This is the moving surface at the rear of a drone's tail panel; one shape must serve left and right, 400 a year. It swings 22 degrees each way about a 3 mm rod. Measured outward from the fuselage axis, the rod is held by a rib whose outer face is at 86.75 mm, and by two rib eyes at 289.5 and 493 mm, each 1.5 mm thick and 6.2 mm across. The panel's tip ends at 514 mm. At the hinge line the panel is 7.4 mm thick, and it tapers to 2.2 mm at the trailing edge, 48 mm behind. A control horn is bonded underneath at 185 mm. At 110 km/h the surface carries about 12 N. It works outdoors from -40 to +50 °C.

The section is the same from end to end, so the surface is an extruded ASA profile, sawn to 420 mm. Extrusion also gives a hollow section, which a tail surface needs to stay light: the walls are 0.8 mm, with one web between two cells and a solid trailing edge.

The round nose is centred on the hinge line, so the gap to the panel stays constant through the swing. A 3.2 mm bore lets the 3 mm rod slide in along the whole length.

Two slots, 6 mm wide and open at the nose, clear the rib eyes with more than 2 mm at each side. They run 8 mm behind the hinge line, past the eye's 3.1 mm radius. The inner end stands 1.2 mm off its rib, and the outer rear corner is rounded. The section is symmetric, so the same piece turned over fits the other side.

CAD program (CadQuery, mm):

```python
"""Ruddervator, drawn about its hinge line with its underside level. x runs outboard from the horn, which is 185 mm from the fuselage axis; y runs aft."""

import math
import cadquery as cq

EDGE_HALF = 1.1
TAIL_FOIL = (0.026, (0.06, 0.041), 0.17, 0.3, 0.054)
TAIL_RIBS = (45, 86, 289.5, 493)
TAIL_RIB_T = 1.5
RUDDER_DEPTH, RUDDER_HORN, RUDDER_END, RUDDER_CORNER = 48, 185, 508, 12
HINGE_ROD = 3
FLAP_WALL = 0.8
FLAP_SLOT = 6
FLAP_GAP = 1.2


def polar(radius, angle):
    return radius * math.cos(math.radians(angle)), radius * math.sin(math.radians(angle))


half_angle = math.degrees(math.atan(TAIL_FOIL[4]))
nose = polar(RUDDER_DEPTH, half_angle)[1] + EDGE_HALF

RUDDER_ENDS = (TAIL_RIBS[1] + TAIL_RIB_T / 2 + FLAP_GAP - RUDDER_HORN, RUDDER_END - RUDDER_HORN)
RUDDER_SLOTS = [x - RUDDER_HORN for x in TAIL_RIBS[2:]]


def half(y):
    return EDGE_HALF + (RUDDER_DEPTH - y) * TAIL_FOIL[4]


def flap_profile():
    """The extruded section of the ruddervator, about its hinge line."""
    tangent = polar(nose, 90 - half_angle)
    last = RUDDER_DEPTH - (FLAP_WALL + 0.8 - EDGE_HALF) / TAIL_FOIL[4]
    web = last / 2
    profile = (
        cq.Workplane("YZ", origin=(RUDDER_ENDS[0], 0, 0))
        .moveTo(tangent[0], -tangent[1])
        .lineTo(RUDDER_DEPTH, -EDGE_HALF)
        .lineTo(RUDDER_DEPTH, EDGE_HALF)
        .lineTo(*tangent)
        .threePointArc((-nose, 0), (tangent[0], -tangent[1]))
        .close()
        .moveTo(0, 0)
        .circle(HINGE_ROD / 2 + 0.1)
    )
    for a, b in ((HINGE_ROD, web), (web + FLAP_WALL, last)):
        profile = profile.polyline(
            [(a, FLAP_WALL - half(a)), (b, FLAP_WALL - half(b)), (b, half(b) - FLAP_WALL), (a, half(a) - FLAP_WALL)]
        ).close()
    return profile


# What is milled out of a flap, in plan: a slot for each hinge rib, and the round of its tip.
slots = (
    cq.Workplane("XY")
    .pushPoints([(x, -3) for x in RUDDER_SLOTS])
    .slot2D(22, FLAP_SLOT, 90)
    .extrude(20, both=True)
)
centre = (RUDDER_ENDS[1] - RUDDER_CORNER, RUDDER_DEPTH - RUDDER_CORNER + 0.5)
waste = (
    cq.Workplane("XY", origin=(*centre, -20))
    .rect(RUDDER_CORNER + 8, RUDDER_CORNER + 8, centered=False)
    .extrude(40)
    .cut(cq.Workplane("XY", origin=(*centre, -20)).circle(RUDDER_CORNER + 0.2).extrude(40))
)

# flat side down
surface = (
    flap_profile()
    .extrude(RUDDER_ENDS[1] - RUDDER_ENDS[0])
    .rotate((0, 0, 0), (1, 0, 0), -half_angle)
    .cut(slots)
    .cut(waste)
)

result = surface
```
